Where each wheel shaft of a robotic mower leaves the chassis, this piece joins the gearmotor to it and keeps hose water out. From the gearbox's face, in mm: the gearbox is 36 across with a 22 pilot, 2 high, and four M3 holes at 14 from the axis on the two centre lines, and carries a solid NBR gasket 1.5 thick, 34.2 across; the chassis face is level with it, with a 40.2 bore, an O-ring around that bore and 3.9 thread-forming screws at (±25, ±16). A 10 x 19 x 5 ball bearing and a 10 x 19 x 5 shaft seal go on the 10 mm shaft, and the wheel turns from 16 outward. The mower's whole weight, 54 N, may land on the wheel 37 out. Two per mower make 40,000 a year.

The bearing has to sit close to the wheel and true to the gearbox, so one piece holds both. It is moulded in PA6-GF30, which is strong enough for the thin snout round the bearing. The seat is milled afterwards to 18.94 mm, because a moulded bore would not hold the 0.06 mm of interference.

The seat runs from 4 to 14.5 mm. Bearing and seal fill 10 mm of it, and the snout ends 1.5 mm short of the wheel. Four ribs brace it against the wheel's load, which acts 30.5 mm outside the bearing's middle.

A plate of 62 × 50 × 4 mm takes the four chassis screws and presses the O-ring. Behind it a 39.8 mm spigot fits the chassis bore and surrounds the gearbox. The gasket lies in a recess 1.2 mm deep, and a groove in the recess's floor, 0.6 mm deep and from 24.4 to 32 mm across, runs through the gearbox screws' holes. The screws squeeze the gasket by a fifth on the two bands beside the groove, one inside and one outside the holes, and then meet solid plastic. Solid rubber keeps its volume: a plain recess leaves 651 mm³ round the pilot and the screws for the gasket's 746 mm³, and the flange stops about 0.17 mm off the gearbox. The groove adds 185 mm³, which makes 836 mm³ and is enough even for a gasket 0.15 mm too thick. It leaves 2.2 mm of plate under the screw heads, against 1.9 mm over the gearbox's pilot.

The model, in build123d:

```python
"""Motor flange. On the gearbox's face at z = 0; it takes a 6800 bearing and a 10 x 19 x 5 shaft seal."""

import math
from build123d import *

CUT = Mode.SUBTRACT
SIDES = (1, -1)
LEAN = math.tan(math.radians(1))  # draft of walls
TAPER = math.tan(math.radians(0.65))  # draft of bosses, ribs and bores
CLEAR = 4.4
SOCKET_D = 40.2
SOCKET_BOSSES = [(u * 25, v * 16) for u in SIDES for v in SIDES]
GEARBOX_D, GEARBOX_PILOT, GEARBOX_HOLES = 36, 22, [(14 * u, 14 * v) for u, v in ((1, 0), (0, 1), (-1, 0), (0, -1))]


def tray(x0, x1, y0, y1, r, z0, z1, slope=LEAN):
    """A rounded block whose outline is given at z0 and draws in toward z1; r is one radius, or one for each end."""
    def outline(z, by):
        a, b, c, d = x0 + by, x1 - by, min(y0, y1) + by, max(y0, y1) - by
        corners = Face(Wire.make_polygon([(a, c, z), (b, c, z), (b, d, z), (a, d, z)]))
        for x, radius in zip((a, b), r if isinstance(r, tuple) else (r, r)):
            if radius:
                corners = corners.fillet_2d(max(radius - by, 0.3), [v for v in corners.vertices() if abs(v.X - x) < 1e-6])
        return corners.outer_wire()
    return Solid.make_loft([outline(z0, 0), outline(z1, slope * abs(z1 - z0))], ruled=True)


def post(x, y, root, tip, d, slope=TAPER):
    """A round boss or bore along z, d across at its tip and wider toward its root."""
    plane = Plane((x, y, root), x_dir=(1, 0, 0), z_dir=(0, 0, tip - root))
    return Solid.make_cone(d / 2 + slope * abs(tip - root), d / 2, abs(tip - root), plane) if slope else Solid.make_cylinder(d / 2, abs(tip - root), plane)


def hole(x, y, z0, z1, d):
    return post(x, y, z0, z1, d, 0)


def rib(a, b, root, tip, t=1.6):
    """A drafted rib from a to b in plan, t thick at its tip."""
    grow, length = TAPER * abs(tip - root), math.dist(a, b)
    place = Location((*a, 0), math.degrees(math.atan2(b[1] - a[1], b[0] - a[0])))
    return tray(-grow, length + grow, -t / 2 - grow, t / 2 + grow, 0, root, tip, TAPER).moved(place)


def spun(shape, count, start=0.0):
    return [shape.rotate(Axis.Z, start + 360 * k / count) for k in range(count)]


FLANGE_SEAT = (18.94, 4, 14.5)  # diameter, floor and mouth
GASKET_T = 1.5
GEARBOX_GASKET = (GEARBOX_PILOT + 0.2, 34.2, 3.3, GEARBOX_HOLES)  # bore, outside, size and places of the holes
GASKET_GROOVE = (24.4, 32, 1.8)  # inner and outer diameter, and floor; takes the rubber that the squeeze displaces

with BuildPart() as flange:
    add(tray(-31, 31, -25, 25, 9, 0, 4))
    add(post(0, 0, 0, -6, SOCKET_D - 0.4))
    add(post(0, 0, *FLANGE_SEAT[1:], 21.8, LEAN))
    add(spun(rib((10.4, 0), (21, 0), 3, 9), 4, 45))
    add([post(0, 0, -7, 0, GEARBOX_D + 0.4), hole(0, 0, 0, 2.1, GEARBOX_PILOT + 0.1), hole(0, 0, 0, 5, 16.6), hole(0, 0, *FLANGE_SEAT[1:], FLANGE_SEAT[0])], mode=CUT)
    add(post(0, 0, 14.6, 14.1, 19, 0.8), mode=CUT)
    add([hole(0, 0, -1, 0.8 * GASKET_T, GEARBOX_GASKET[1] + 0.6), *(hole(x, y, 0, 4, GEARBOX_GASKET[2]) for x, y in GEARBOX_HOLES)], mode=CUT)
    add(hole(0, 0, 1, GASKET_GROOVE[2], GASKET_GROOVE[1]) - hole(0, 0, 0, 2, GASKET_GROOVE[0]), mode=CUT)
    add([hole(x, y, 0, 4, CLEAR) for x, y in SOCKET_BOSSES], mode=CUT)

result = flange.part
```
